The left rear corner of a 5.3 t laden warehouse truck needs a skin that takes knocks from rack posts and is part of the welded frame. Measure x forward from the drive end, y left from the centre line and z from the floor. The outside must follow the truck's plan: flat at y = 635 along the side, a 110 mm corner radius, then a flat sloping 14 degrees into a rear arc of 1300 mm radius. It meets the rear plate along a slanted edge, from y = 364 at z = 70 to y = 439 at z = 290, and ends at x = 565, where a leg with its top at z = 290 begins. Inside, it is welded to a bottom plate (z = 70 to 110) and to a bulkhead (x = 545 to 565), both cut to suit it. A thin body panel above follows its top edge. We need 300 a year.

This piece is bumper and frame in one, so it is 12 mm plate. Mild steel S235 is enough: thickness does the work, and it rolls easily to the 98 mm inner radius of the corner. The blank is laser-cut flat with its whole outline and then rolled. All the bends are about upright lines, so no press tool is needed.

The lower edge is level with the underside of the bottom plate at z = 70. The rear edge runs from y = 365 to 440, which leaves a 1 mm gap to the rear plate for the weld. Along the side the top is at z = 290, level with the leg. Round the corner it rises to z = 396, because the corner is what meets a rack post when the truck swings. Seen at 45 degrees to the side, radii of 50 to 100 mm blend the rise; on the plate itself they open out to as much as 200 mm, so the thin panel above has no sharp notch to follow.

CAD program (build123d, mm):

```python
"""Left corner."""

import math
from functools import cache
from build123d import *

HALF = 635
REAR_R, REAR_A, CORNER_R = 1300, 14, 110  # plan of the drive end: arc, slope of the flats beside it, corners
BELLY_Z, LEG_TOP, HUMP_Z, KINK_X = 70, 290, 396, 409
SEAM_Y, SEAM_FOOT_Y = 440, 365  # slanted joint between rear plate and corners
BUMPER_T = 12
BULKHEAD_X = 545
BULKHEAD_T = 20
LEG_X = BULKHEAD_X + BULKHEAD_T
X = Vector(1, 0, 0)
Z = Vector(0, 0, 1)
SIDE = Plane.XZ
QUARTER = Plane(origin=(0, 0, 0), x_dir=(1, -1, 0), z_dir=(-1, -1, 0))  # looks at the right rear corner


def figure(corners):
    """A face through corners (u, v) or (u, v, radius)."""
    face = Face(Wire.make_polygon([c[:2] for c in corners]))
    for c in corners:
        if len(c) == 3 and c[2]:
            face = face.fillet_2d(c[2], [min(face.vertices(), key=lambda v: (Vector(v) - Vector(c[:2])).length)])
    return face if face.normal_at().Z > 0 else -face


def plan(inset=0, front=1000):
    """Corners of the drive end, seen from above."""
    a, y = math.radians(REAR_A), HALF - inset
    apex = REAR_R - (REAR_R - inset) / math.cos(a)
    x = apex + y * math.tan(a)
    return [(front, -y), (x, -y, CORNER_R - inset), (apex, 0, REAR_R - inset), (x, y, CORNER_R - inset), (front, y)]


def rear_x(y):
    """x of the outer skin at y."""
    a, y = math.radians(REAR_A), abs(y)
    flat = lambda v: REAR_R - REAR_R / math.cos(a) + v * math.tan(a)
    if y <= REAR_R * math.sin(a):
        return REAR_R - math.sqrt(REAR_R**2 - y**2)
    middle, end = HALF - CORNER_R, HALF - CORNER_R + CORNER_R * math.sin(a)
    return flat(y) if y <= end else flat(end) + CORNER_R * math.cos(a) - math.sqrt(CORNER_R**2 - (y - middle) ** 2)


def side(x, z, r=0):
    """A corner of a wrapped outline, x along the side."""
    return ((x + HALF) / math.sqrt(2), z, r)


def rear(y, z, r=0):
    """A corner of a wrapped outline on the drive end, y from the middle toward its own side."""
    return ((rear_x(y) + y) / math.sqrt(2), z, r)


def trimmed(surface, prism, t):
    """The part of a surface that lies in a prism, thickened inward."""
    faces = [f for s in surface if (common := s & prism) for f in common.faces()]
    add(Solid.thicken(Shell(faces), -t))


def wrapped(t, *corners, inset=0, windows=(), view=QUARTER):
    """Sheet that is rolled to the plan of the drive end and cut to an outline."""
    walls = Solid.extrude(figure(plan(inset)), Z * 2300).faces()
    cut = figure(corners).cut(*map(figure, windows)).face() if windows else figure(corners)
    prism = Solid.extrude(view.offset(1200) * cut, view.z_dir * -2400)
    toward = view.z_dir if view is QUARTER else -X
    trimmed([f for f in walls if f.normal_at().dot(toward) > 0.3], prism, t)


def hump(z=0):
    """Top edge of the black corner, from the drive end to the side."""
    return [rear(SEAM_Y, LEG_TOP + z), rear(535, HUMP_Z + z, 50), rear(633, HUMP_Z + z, 90), side(KINK_X, LEG_TOP + z, 100)]


@cache
def make_right_corner():
    with BuildPart() as plate:
        wrapped(BUMPER_T, rear(SEAM_FOOT_Y, BELLY_Z), *hump(), side(LEG_X, LEG_TOP), side(LEG_X, BELLY_Z))
    return plate.part


result = mirror(make_right_corner(), SIDE)
```
